- Rear support on the left of a parked garden barrow.
- Datum: the leg's top front edge, against a plank's underside. x runs rearward, depth downward. The plank covers x = −25 to 96.
- Outer face: lies on a 32 mm high beam directly under the plank. 4.8 × 38 screws go into the beam at x = 15 and 59, 16 mm down, and must bite at least 15 mm.
- Inner face: a cross board butts here, reaching 64 mm down. Its three 4.8 mm screws enter at x = 34, at depths of 20, 36 and 52 mm, leaning 11° forward, 15 mm deep.
- Ground: 201.6 mm below the datum, falling away 7.9° rearward and 1.3° towards the inner face.
- Loads: 380 N upward at the foot; 130 N sideways, either way.
- Stands in water and frost. 300 a year of this hand.

A sideways push at the foot governs, because the upright load gives well under 1 MPa. At the cross board's lowest screw the lever is about 154 mm. With 68 mm of width left beside the pilot hole, a 19 mm board sees 130 × 154 ÷ (68 × 19²/6) = 4.9 MPa, which solid HDPE stands easily. It also takes up no water and needs no finish.

The 19 mm thickness leaves 19 mm of bite in the beam and stops the cross board's screws inside the leg.

The top is 76 mm wide, which keeps both beam screws about 15 mm from the edges. The bending falls towards the ground, so the rear edge tapers 5°, to about 58 mm at the foot. The foot is cut to the ground's compound angle and sits flat.

The board is sawn to the taper and drilled, with the heads countersunk just below the inner face.

CAD program (CadQuery, mm):

```python
"""Left leg."""

from math import cos, radians, sin, tan
import cadquery as cq

LEFT = -1
SPLAY = 9               # each rail against the centre plane
PITCH = 8               # the deck against the ground, parked
COS, TAN = (f(radians(SPLAY)) for f in (cos, tan))
EDGE_R = 3                      # eased edges
RAIL = 32                       # square bar
BOARD_T = 19
INCH = 25.4
RIM_ID = 8 * INCH
RIM_T = 3.42
WHEEL_R = RIM_ID / 2 + RIM_T
RAIL_Y = 62                     # centre plane to a rail's centre line, at the axle
LEG_AT, LEG_W, LEG_TAPER = 569, 76, 5
LEG_BLANK = 220
LEG_SCREWS = (15, 59)           # from the front edge
STRETCHER_X = 604
POCKETS = (20, 36, 52)                  # pocket screws into each leg, below the plank
POCKET_ANGLE, POCKET_GRIP = 20, 23      # in the cross board's rear face; from a head to the leg
POCKET_EXIT = -3                        # a screw leaves the cross board so far from the middle of that board's thickness
STAKE_SCREW = (4.8, 38, 3.5, 5.2)
LEG_SCREW = STAKE_SCREW                 # also in the cross board's pockets
FLUSH = 0.3                             # a head lies this far below its countersink's rim
PILOT_OVER = 0.8                        # a pilot hole is so much deeper than its screw's bite
BARROW = cq.Location((0, 0, WHEEL_R), (0, 1, 0), -PITCH)    # on the axle, x along the deck


def on_rail(hand, u=0, y=0, z=0):
    rail = cq.Location((0, hand * RAIL_Y, 0), (0, 0, 1), hand * SPLAY)
    return BARROW * rail * cq.Location((u, hand * y, z))


def on_leg(hand):
    return on_rail(hand, LEG_AT, -(RAIL + BOARD_T) / 2, RAIL / 2)


def pilot_depth(screw, grip):
    return screw[1] - grip + PILOT_OVER


def ground(hand):
    """The ground, as a leg sees it."""
    return cq.Plane(on_leg(hand).inverse)


hand = LEFT

below_ground = cq.Workplane(ground(hand)).rect(2000, 2000).extrude(-LEG_BLANK)

taper = (
    cq.Workplane("XZ")
    .polyline([
        (LEG_W, 0),
        (LEG_W, -LEG_BLANK),
        (LEG_W - LEG_BLANK * tan(radians(LEG_TAPER)), -LEG_BLANK),
    ])
    .close()
    .extrude(BOARD_T, both=True)
)

# Where the pocket screws enter the leg
pocket_u = (STRETCHER_X + POCKET_EXIT) / COS - (RAIL / 2 + BOARD_T) * TAN - LEG_AT
pocket_tilt = radians(POCKET_ANGLE - SPLAY)
pocket_plane = cq.Plane(
    origin=(pocket_u, BOARD_T / 2, 0),
    xDir=(0, 0, 1),
    normal=(sin(pocket_tilt), cos(pocket_tilt), 0),
)
pocket_pilots = (
    cq.Workplane(pocket_plane)
    .pushPoints([(-z, 0) for z in POCKETS])
    .circle(LEG_SCREW[2] / 2)
    .extrude(pilot_depth(LEG_SCREW, POCKET_GRIP), both=True)
)

leg = (
    cq.Workplane("XY", origin=(0, 0, -LEG_BLANK))
    .box(LEG_W, BOARD_T, LEG_BLANK, centered=(False, True, False))
    .edges("|Z")
    .fillet(EDGE_R)
    .cut(below_ground)
    .cut(taper)
)
leg = (
    leg.copyWorkplane(cq.Workplane("ZX", origin=(0, BOARD_T / 2, 0)))
    .pushPoints([(-RAIL / 2, u) for u in LEG_SCREWS])
    .cskHole(LEG_SCREW[3], 2 * (LEG_SCREW[0] + FLUSH), 90)
    .cut(pocket_pilots)
)

result = leg
```
